Two of these hold the front skirt of a delivery robot to its steel base plate, one on each side; 4,000 a year. They stay on the skirt when it is taken off.

Heights are from the plate's top, X is the distance from the body's axis toward the skirt. The skirt has two plastic bosses that end at X 195, at heights 20 and 55, made for 4.2 mm self-tapping screws that are driven from the axis side. An M4 screw comes up through the plate at X 174 and reaches 4 mm above it; a spanner turns it from below, and there's no access from above. All three screws lie in one upright plane, and a caster's mount begins 13 mm to one side of it. A kick on the skirt puts 100 N on each bracket, inward, at height 60.

An angle is enough: a foot on the plate and an upright against the bosses, laser cut from mild steel, bent once and zinc plated.

The foot is tapped M4, since nobody can hold a nut above the plate. That asks for thickness, and 4 mm uses all of the screw that comes through. The upright has plain 4.5 mm holes for the self-tapping screws and ends 8 mm above the upper one.

I make it 18 wide, 9 to each side of the screws, which leaves 4 mm to the caster's mount.

The kick bends the foot most where the M4 hole weakens it: 100 N x 58 mm = 5.8 N m over (18 - 4) x 4²/6 = 37 mm³ is 155 MPa, against 235 at yield. In 3 mm sheet it would be 276 MPa, and the bracket would stay bent.

The part in CadQuery (millimetres):

```python
"""Skirt bracket. It comes and goes with the front skirt.
Z is measured from the floor here, so the plate's top lies at Z 35; the three screws lie in the plane Y 0."""

import cadquery as cq

CLEAR = {3: 3.4, 4: 4.5, 5: 5.5, 6: 6.6}  # ISO 273, medium
BASE_Z = 29
BASE_T = 6
BASE_TOP = BASE_Z + BASE_T
SKIRT_BOSS_X = 195
SKIRT_BOSS_Z = (55, 90)
SKIRT_FOOT_X = 174
SKIRT_BRACKET_T = 4

width = 18
foot_d = 4
boss_d = CLEAR[4]

# The section of a bent sheet; the inside radius is one thickness.
t = SKIRT_BRACKET_T
end_x = SKIRT_FOOT_X - 8
top_z = SKIRT_BOSS_Z[1] + 8
bend_x = SKIRT_BOSS_X - 2 * t
bend_z = BASE_TOP + 2 * t

bracket = (
    cq.Workplane("XZ")
    .moveTo(end_x, BASE_TOP)
    .lineTo(bend_x, BASE_TOP)
    .tangentArcPoint((SKIRT_BOSS_X, bend_z), relative=False)
    .lineTo(SKIRT_BOSS_X, top_z)
    .lineTo(SKIRT_BOSS_X - t, top_z)
    .lineTo(SKIRT_BOSS_X - t, bend_z)
    .tangentArcPoint((bend_x, BASE_TOP + t), relative=False)
    .lineTo(end_x, BASE_TOP + t)
    .close()
    .extrude(width / 2, both=True)
)

foot_hole = (
    cq.Workplane("XY", origin=(SKIRT_FOOT_X, 0, BASE_TOP - 1))
    .circle(foot_d / 2)
    .extrude(t + 2)
)
boss_holes = (
    cq.Workplane("YZ", origin=(SKIRT_BOSS_X - t - 1, 0, 0))
    .pushPoints([(0, z) for z in SKIRT_BOSS_Z])
    .circle(boss_d / 2)
    .extrude(t + 2)
)

result = bracket.cut(foot_hole).cut(boss_holes)
```
